Two steel plates, 15 mm thick, form the top and bottom of a subsea clamping frame. Where no wall can stand between them, posts keep them together. One post also stops the frame's gate when it swings open.

Needs, measured from the post's own axis and the lower plate's upper face:
- The upper plate begins at 81 mm.
- Each plate has a 13.5 mm hole on the axis, reached from outside.
- The gate's arms strike a round surface 15 mm from the axis, from any side, centred about 12 mm from each plate.
- Someone pushing the open gate with 300 N puts 6.7 kN on the post.
- Seawater reaches it, and nobody can repaint it once the frame is closed.
- Five go into each frame, so 60 a year.

The stop surface sets the diameter at 30 mm, and the plates set the length at 81 mm. That leaves material and ends to choose.

The gate would soon knock paint off the post, in a place where no brush reaches. So I turn it from 316 stainless bar and leave it bare.

Each end is tapped M12, with 25 mm of full thread, for a screw through the plate's hole. The tap drill goes about 30 mm deep from each side, which leaves 20 mm solid in the middle. 

At a tapped end the post still has about 594 mm² of section, so 6.7 kN gives 11 MPa of shear. Even if the joint slipped and one M12 screw took it all, that would be about 80 MPa.

The model, in FreeCAD:

```python
"""Post."""

import FreeCAD as App
import Part
from FreeCAD import Vector

M12 = (12, 1.75, 10.2)
LEAD_IN = 0.8
CLAMP_T, SHIM = 80, 1  # the shim under a clamp is picked from 0.5 to 1.5 to suit the welded gap
GAP = CLAMP_T + SHIM
POST_D, POST_THREAD = 30, 25
PZ = Vector(0, 0, 1)
NZ = Vector(0, 0, -1)


def hole(d, depth, mouth, normal):
    return Part.makeCylinder(d / 2, depth, mouth, -normal)


def tapped(shape, thread, depth, mouth, normal):
    """A blind thread, drilled three pitches deeper."""
    shape = shape.cut(hole(thread[0], depth, mouth, normal))
    return shape.cut(hole(thread[2], depth + 3 * thread[1], mouth, normal))


post = Part.makeCylinder(POST_D / 2, GAP)
post = post.makeChamfer(LEAD_IN, [e for e in post.Edges if isinstance(e.Curve, Part.Circle)])
post = tapped(post, M12, POST_THREAD, Vector(0, 0, GAP), PZ)
post = tapped(post, M12, POST_THREAD, Vector(0, 0, 0), NZ)

result = post
Part.show(result)
```
